Under each motor of a drone lies a round speed controller with signal lamps on its underside. Your part closes the pod from below and lets the lamps be seen from the ground.

Datum: the board's underside on the motor's axis, z up. The board is 52 mm across. The pod's metal ring ends at z 0.1; there it is 57 mm inside and 59.8 mm outside, and its bore narrows slightly upward. Two M2.5 threads stand above the board at y ±20.5, and the board has 2.7 mm holes there. Nothing else holds the board, so your part should clamp it. Parts on the board need 8 mm of free height over the middle 30 mm.

The deck above is closed, so the pod can breathe only through your part. Expect rain, dust, sun and stones thrown up at take-off. We need 2,000 a year.

Light has to get out, and stones must not break it: white translucent polycarbonate does both. It must be a UV-stabilised grade, as the plain one yellows and turns brittle in the sun. At 2,000 a year a mould pays, and it allows the wells and the lip in one piece.

The form is a shallow bowl, 58.6 mm across at its rim and 11.2 mm deep, with walls of 1.2 to 2.3 mm. It leaves more than 8 mm under the board's middle. A lip 1.4 mm high and 56.4 mm across enters the ring with about 0.25 mm a side; it centres the lens and covers the joint from the side.

Two wells rise from the bowl to the board's underside at y ±20.5. Screws in them press the board against the threads above, so the same two screws hold board and lens. Their heads lie sunk in 5 mm recesses, on a floor 1.5 mm thick.

A 3 mm hole near the lowest point drains the bowl and lets it breathe.

The part in CadQuery (millimetres):

```python
"""Pod lens. z = 0 lies 3.1 above the board's underside."""

import math
import cadquery as cq

BOARD_T = 1.6
POD_BOSS_Y = 20.5
ESC_Z = -1.5
LENS_OUTSIDE = [(56.4, -1.7), (56.5, -3.1), (58.6, -3.1), (56.6, -8.5), (53.6, -11.3), (48, -12.8), (0, -14.3)]
LENS_WALL = 1.2


def tan(angle):
    return math.tan(math.radians(angle))


def section(outside):
    """Half the section of a turned piece, to revolve about z."""
    points = [(d / 2, z) for d, z in outside]
    return cq.Workplane("XZ").polyline([*points, (0, outside[-1][1]), (0, outside[0][1])]).close()


def lens_body(depth):
    rim, side, *knee, pole = [(d / 2, z) for d, z in LENS_OUTSIDE[2:]]
    if depth:
        rim, side = (rim[0] - 2.2, rim[1] + 3), (side[0] - 1.5, side[1] + 0.3)
        knee = [(knee[0][0] - 0.9, knee[0][1] + 0.9), (knee[1][0] - 0.2, knee[1][1] + depth)]
        pole = (0, pole[1] + depth)

    # the bottom is a shallow dome, level at the pole
    x, rise = knee[1][0], knee[1][1] - pole[1]
    radius = (x**2 + rise**2) / (2 * rise)
    half = math.atan2(rise, x)
    middle = (radius * math.sin(half), pole[1] + radius * (1 - math.cos(half)))
    return (
        cq.Workplane("XZ")
        .moveTo(*pole)
        .lineTo(0, rim[1])
        .lineTo(*rim)
        .lineTo(*side)
        .threePointArc(*knee)
        .threePointArc(middle, pole)
        .close()
        .revolve(360, (0, 0, 0), (0, 1, 0))
    )


LENS_SEAT, LENS_WELLS = ESC_Z - BOARD_T, [(0, POD_BOSS_Y), (0, -POD_BOSS_Y)]


def well_pegs(d, top, taper=1):
    """Upright pegs of diameter d at the top, which widen by their taper down to z = -20."""
    h = top + 20
    peg = cq.Solid.makeCone(d / 2, d / 2 + h * tan(taper), h, cq.Vector(0, 0, top), cq.Vector(0, 0, -1))
    return cq.Workplane("XY").pushPoints(LENS_WELLS).eachpoint(lambda loc: peg.moved(loc))


def lens_room():
    return lens_body(LENS_WALL).cut(well_pegs(7, LENS_SEAT))


lens = (
    lens_body(0)
    .union(section(LENS_OUTSIDE[1::-1]).revolve(360, (0, 0, 0), (0, 1, 0)))
    .cut(lens_room())
    .cut(well_pegs(5, LENS_SEAT - 1.5))
    .cut(cq.Workplane("XY").pushPoints(LENS_WELLS).circle(2.7 / 2).extrude(-9))
    # it breathes here, under the closed deck
    .cut(cq.Workplane("XY", origin=(5, 0, -9)).circle(3 / 2).extrude(-11))
)

result = lens
```
